Two rubber buffers end the travel of a tilt axis. This piece holds both behind the drive. Angles are about the axis, anticlockwise seen from the drive's front; depths are from the rear face of the drive's flange.

- Flange: M4 screws on 151 mm, at -67.5°, -22.5°, 22.5°, 67.5° and 112.5°; they also hold the drive to its arm. A 4 mm dowel at 45° stands out 5 mm.
- Buffers: 12 mm diameter, 15 mm long, stud M4 x 8. Their middles are 73.25 mm from the axis, 24 mm deep, at 86° and -41°, facing each other along the circle.
- A cam finger, from 17 mm deep on, swings between them. The cam's arms sweep everything beyond 30.75 mm.
- Free room: radius 66 to 80.5 mm, from -80° to 117°.
- Blow: 850 N on one buffer.
- Dry, under a cover.
- Number: 50 a year.

Each buffer needs a firm wall behind it, and both walls must keep their distance. So they stand on one curved plate, milled from 6061: outline, lugs and upright holes in one set-up, then the back faced to thickness. The buffers' threads run sideways, so each lug is drilled and tapped in a set-up of its own.

The plate is an arc from 67 to 79.5 mm radius, 9 mm thick, and spans 188° to take in all five flange screws. Using these screws saves a second set of threads. With their heads on it, it still stays 4 mm short of the finger. The dowel sets its angle.

The lugs are 12 mm thick and reach 30 mm deep, 0.75 mm short of the cam's arms. A blow acts 15 mm above the lug's root: 850 × 15 = 12 750 N mm on a section of 12.5 x 12 mm gives 12 750 / 300 = 43 MPa, far below what 6061-T6 yields at. The M4 threads go right through the lugs, so the buffers' 8 mm studs find full depth.

The model, in CadQuery:

```python
"""Stop bracket. Lies under five of the elevation drive's flange screws, and carries both buffers.

z = 0 is the drive's front face; the flange's rear face is at z = -40, and depth runs toward -z.
"""

import math
import cadquery as cq

EL_RANGE = (-10, 85)
CLEAR = {2.5: 2.9, 3: 3.4, 4: 4.5, 5: 5.5}
DOWEL_LOOSE = 4.03
ARM_IN = 147
ARM_OUT = 177
ARM_T = ARM_OUT - ARM_IN
FLANGE_T = 10
FLANGE_PCD = 151
FLANGE_DOWEL_ANGLE = 45
FLANGE_Z = -ARM_T
EL_HALF = (EL_RANGE[1] - EL_RANGE[0]) / 2
STOP_PAST = 4
FINGER_MIDDLE = 22.5
FINGER_LEAD = 12
STOP_D = 12
STOP_H = 15
STOP_STUD = 4
STOP_Z = -64
BRACKET_IN, BRACKET_OUT, BRACKET_T, BRACKET_HALF, STOP_LUG_T = 67, 79.5, 9, 94, 12
STOP_R, BRACKET_Z = (BRACKET_IN + BRACKET_OUT) / 2, FLANGE_Z - FLANGE_T - BRACKET_T
STOP_ANGLES = [FINGER_MIDDLE + s * (EL_HALF + STOP_PAST + FINGER_LEAD) for s in (1, -1)]


def polar(r, angle):
    return r * math.cos(math.radians(angle)), r * math.sin(math.radians(angle))


BRACKET_SCREWS = [polar(FLANGE_PCD / 2, FINGER_MIDDLE + 45 * k) for k in range(-2, 3)]
FLANGE_DOWEL = polar(FLANGE_PCD / 2, FLANGE_DOWEL_ANGLE)


def bracket_outline(z):
    start, end = FINGER_MIDDLE - BRACKET_HALF, FINGER_MIDDLE + BRACKET_HALF
    return (
        cq.Workplane("XY", origin=(0, 0, z))
        .moveTo(*polar(BRACKET_IN, start))
        .lineTo(*polar(BRACKET_OUT, start))
        .threePointArc(polar(BRACKET_OUT, FINGER_MIDDLE), polar(BRACKET_OUT, end))
        .lineTo(*polar(BRACKET_IN, end))
        .threePointArc(polar(BRACKET_IN, FINGER_MIDDLE), polar(BRACKET_IN, start))
        .close()
    )


def stop_lug(angle, s):
    z0 = STOP_Z - STOP_D / 2
    height = BRACKET_Z - z0
    stud = (
        cq.Workplane("XZ", origin=(STOP_R, s * STOP_H / 2, STOP_Z))
        .circle(STOP_STUD / 2)
        .extrude(-s * STOP_LUG_T)
    )  # M4 through
    return (
        cq.Workplane("XY")
        .box(2 * STOP_D, STOP_LUG_T, height, centered=(True, True, False))
        .translate((STOP_R, s * (STOP_H + STOP_LUG_T) / 2, z0))
        .cut(stud)
        .rotate((0, 0, 0), (0, 0, 1), angle)
        .intersect(bracket_outline(z0).extrude(height))
    )


bracket = (
    bracket_outline(BRACKET_Z)
    .extrude(BRACKET_T)
    .pushPoints(BRACKET_SCREWS)
    .circle(CLEAR[4] / 2)
    .cutBlind(BRACKET_T)
    .pushPoints([FLANGE_DOWEL])
    .circle(DOWEL_LOOSE / 2)
    .cutBlind(BRACKET_T)
)
for angle, s in zip(STOP_ANGLES, (1, -1)):
    bracket = bracket.union(stop_lug(angle, s))

result = bracket
```
